We need 4,000 stroke adjusters a year for an air slide used in clean rooms. Each one sets where the carriage stops and takes its blow, 340 N.

Measure from the inner face of the end plate. The plate has an M4 thread through 4.3 mm of aluminium, and an M4 lock nut 2.4 mm thick sits on its outside. At full stroke the adjuster's tip stands 2.9 mm inside the inner face. The user must be able to move it 3 mm further in, from outside, with a hand tool.

The tip meets a steel disc of 4.7 mm that lies 0.5 mm behind the outer face of a thin plate on the carriage. It reaches the disc through a window 4.4 mm wide and 5 mm long, and may follow it in by another 1.5 mm. The outer end must stay within 12 mm of the inner face.

A stud without a head can be screwed right through the end plate and locked at any setting. I turn it from 303 stainless, which cuts freely and doesn't rust, then broach the socket.

The length adds up from the neighbours: 2.9 mm inside, 4.3 mm of plate, 2.4 mm of nut and 3 mm of setting make 12.6 mm. At 13.5 mm, 0.9 mm still stands out of the nut when it is fully in.

The tip is a plain nose, 3.2 mm in diameter and 0.9 mm long, so no thread enters the window at first contact. It clears the narrow way by 0.6 mm at each side. When the disc has given 0.8 mm the full thread enters, still with 0.2 mm at each side.

The blow puts 340 N / 8 mm² = 42 MPa on the nose. A 2 mm hexagon socket, 2.5 mm deep, takes a standard key.

The part in FreeCAD (millimetres):

```python
"""Adjuster. z = 0 is its tip."""

import math
import FreeCAD as App
import Part
from FreeCAD import Vector

DRILL_POINT = 140
ADJUSTER_M = 4
ADJUSTER_L = 13.5
NOSE_D, NOSE_L = 3.2, 0.9  # the plain tip follows the steel disc in through the window
KEY_AF, KEY_PLAY, KEY_DEPTH, KEY_DRILL = 2, 0.02, 2.5, 3.2  # for an ISO 2936 key


def drilled(d, depth):
    """A blind hole down from z = 0, with the drill's point."""
    point = d / 2 / math.tan(math.radians(DRILL_POINT / 2))
    hole = Part.makeCylinder(d / 2, depth, Vector(0, 0, -depth))
    return hole.fuse(Part.makeCone(0, d / 2, point, Vector(0, 0, -depth - point)))


r, nose = ADJUSTER_M / 2, NOSE_D / 2
chamfer = r - nose
adjuster = Part.makeCylinder(nose, NOSE_L).multiFuse([
    Part.makeCone(nose, r, chamfer, Vector(0, 0, NOSE_L)),
    Part.makeCylinder(r, ADJUSTER_L - NOSE_L - 2 * chamfer, Vector(0, 0, NOSE_L + chamfer)),
    Part.makeCone(r, nose, chamfer, Vector(0, 0, ADJUSTER_L - chamfer)),
]).removeSplitter()
adjuster = adjuster.cut(drilled(KEY_AF, KEY_DRILL).translated(Vector(0, 0, ADJUSTER_L)))

corner = (KEY_AF / 2 + KEY_PLAY) / math.cos(math.radians(30))
points = [
    Vector(corner * math.cos(math.radians(60 * i)), corner * math.sin(math.radians(60 * i)), ADJUSTER_L)
    for i in range(6)
]
key = Part.Face(Part.makePolygon(points + points[:1])).extrude(Vector(0, 0, -KEY_DEPTH))
adjuster = adjuster.cut(key)

result = adjuster
Part.show(result)
```
